- Keeps a linear ball bush from turning or sliding in its aluminium block.
- The bush is 19 mm across and open along one side, where a rib passes. If it turns 7°, it touches the rib.
- Its wall has a fixing hole, 2.3 mm across and 1.3 mm deep.
- The block's outer face is 5.0 mm from the bush's surface, with an M3 × 0.5 thread between, in line with the hole.
- The bush must not be squeezed, or its balls will bind.
- Nothing may stand out of the block's face.
- Load: a 23 g bush stopped at about 120 m/s², roughly 3 N, plus rolling drag.
- 800 a year.

With so small a load, a standard set screw with a dog point does the job: ISO 4028, M3 × 5, bought.

The dog is 2 mm across and 1 mm long. It enters the fixing hole by 0.9 mm, while the shoulder stops 0.1 mm short of the bush. So the screw keys the bush without pressing on it. A plain cup point would hold only by squeezing.

The dog has 0.15 mm of play each side. At the bush's 9.5 mm radius that allows about 0.9° of turn, well inside the 7° limit.

Set this way, the screw's top lies 0.9 mm below the block's face. It is driven by a 1.5 mm hexagon socket. Since it is never tightened against anything, thread locker has to hold it.

The part in CadQuery (millimetres):

```python
"""Bush screw. ISO 4028."""

import math

import cadquery as cq

LOCK_D = 3
LOCK_L = 5
DOG_D = 2
DOG_L = 1


def make_set_screw(d, length):
    """ISO 4026."""
    return (
        cq.Workplane("XY")
        .circle(d / 2)
        .extrude(-length)
        .faces("<Z")
        .edges()
        .chamfer(0.12 * d)
        .copyWorkplane(cq.Workplane("XY"))
        .polygon(6, d / 2 / math.cos(math.pi / 6))
        .cutBlind(-0.39 * length)
    )


screw = make_set_screw(LOCK_D, LOCK_L - DOG_L)
dog = cq.Workplane("XY", origin=(0, 0, -LOCK_L)).circle(DOG_D / 2).extrude(DOG_L)

result = screw.union(dog)
```
